In a micro servo this gear drives the output wheel, so it meets the highest tooth load: 20 N at stall. It turns on a fixed 1.2 mm pin, 6.2 mm from an axis that carries both its mates. Heights are from the deck. The driver has nine teeth (module 0.28, shift 0.44, tip 3.3 mm) from 2.25 to 3.85 mm, and the step is 3.78:1. The output wheel has 34 teeth (module 0.275, shift 0.19, tip 10.0 mm) from 3.95 to 6.45 mm; that step is 3.4:1. Pressure angle is 20 degrees. The gear below ends at 2.5 mm, the cover's boss begins at 6.65 mm, and the housing leaves about 5.25 mm radius up to 4.1 mm, and 2.1 mm above that. In humid air the axes part by 0.043 mm. Input torque reaches 28 mN m, with grease. Quantity: 300,000 a year.

Acetal takes up little water, so the teeth keep their strength in humid air. It also stays its moulded size while the axes part, and the teeth must be long enough to allow for that. Both meshes overlap by 0.56 mm, against a shift of 0.043 mm.

The ratios give a 34-tooth wheel and a ten-tooth pinion, moulded together. The wheel's face is 1.2 mm for 28 mN m / 4.47 mm = 6.3 N. The pinion's is 2.8 mm and covers the output wheel's whole width.

The pinion is shifted outward by 0.43. This thickens the feet of its teeth and leaves 0.54 mm of wall round the 1.23 mm bore. The roots are fully rounded.

The gear is 4.0 mm high, with 0.05 mm free below and 0.1 mm above. A well under the wheel sinks the gate's stub. The tooth strength at stall has little margin and needs a test.

CAD program (CadQuery, mm):

```python
"""Gear 3, from its wheel's underside, which lies 2.55 mm above the deck."""

import math
import cadquery as cq

LEAD_IN = 0.15
COARSE = 0.28
LAST = 0.275
WHEEL_3 = (COARSE, 34, 0.27, 10.22)
PINION_3 = (LAST, 10, 0.43, 3.52)
PRESSURE_ANGLE, BACKLASH, CLEARANCE = 20, 0.03, 0.06  # the last lies under the mate's tips
GATE_R, GATE_WELL_D, GATE_WELL_DEPTH = 2.3, 1.2, 0.3  # a well under each compound gear sinks the gate's stub
GEAR_3_Z, GEAR_3_FACE = 2.55, 1.2
STACK_TOP = 6.55
RUNNING_PLAY = 0.03
PIN_D = 1.2


def polar(radius, angle):
    return radius * math.cos(angle), radius * math.sin(angle)


def gear_outline(module, teeth, shift, tip_d, phase=0):
    """Involute spur teeth with full round roots; the first stands `phase` pitches from +X."""
    alpha, pitch = math.radians(PRESSURE_ANGLE), 2 * math.pi / teeth
    base, root, tip = module * teeth / 2 * math.cos(alpha), module * (teeth / 2 - 1 + shift) - CLEARANCE, tip_d / 2
    foot = max(base, root + module / 4)

    def half_tooth(radius):
        roll = math.acos(base / radius)
        on_pitch_circle = (math.pi / 2 + 2 * shift * math.tan(alpha) - BACKLASH / 2 / module) / teeth
        return on_pitch_circle + (math.tan(alpha) - alpha) - (math.tan(roll) - roll)

    outline = cq.Workplane("XY").moveTo(*polar(foot, phase * pitch - half_tooth(foot)))
    for k in range(teeth):
        middle = (k + phase) * pitch
        rising, falling = ([polar(r, middle + side * half_tooth(r)) for r in (foot, (foot + tip) / 2, tip)] for side in (-1, 1))
        outline = (
            outline.threePointArc(rising[1], rising[2])
            .lineTo(*falling[2])
            .threePointArc(falling[1], falling[0])
            .threePointArc(polar(root, middle + pitch / 2), polar(foot, middle + pitch - half_tooth(foot)))
        )
    return outline.close()


def tooth_lead_in(tip_d, z):
    """The ring that chamfers a pinion's teeth at their upper end, where the next wheel drops into mesh."""
    return (
        cq.Workplane("XZ")
        .polyline([(tip_d / 2 - LEAD_IN, z), (tip_d / 2 + LEAD_IN, z - 2 * LEAD_IN), (tip_d / 2 + LEAD_IN, z)])
        .close()
        .revolve(360, (0, 0), (0, 1))
    )


wheel = WHEEL_3
face = GEAR_3_FACE
pinion = PINION_3
height = STACK_TOP - GEAR_3_Z
spindle_d = PIN_D

gate_well = cq.Solid.makeCone(
    GATE_WELL_D / 2, (GATE_WELL_D - GATE_WELL_DEPTH) / 2, GATE_WELL_DEPTH, pnt=cq.Vector(GATE_R, 0, 0)
)

result = (
    gear_outline(*wheel)
    .extrude(face)
    .union(gear_outline(*pinion).extrude(height - face).translate((0, 0, face)))
    .cut(tooth_lead_in(pinion[-1], height))
    .cut(cq.Workplane("XY").circle((spindle_d + RUNNING_PLAY) / 2).extrude(height))
    .edges(cq.selectors.NearestToPointSelector((0, 0, 0)))  # the bore's lower rim
    .chamfer(LEAD_IN)
    .cut(cq.Workplane(obj=gate_well))
)
```
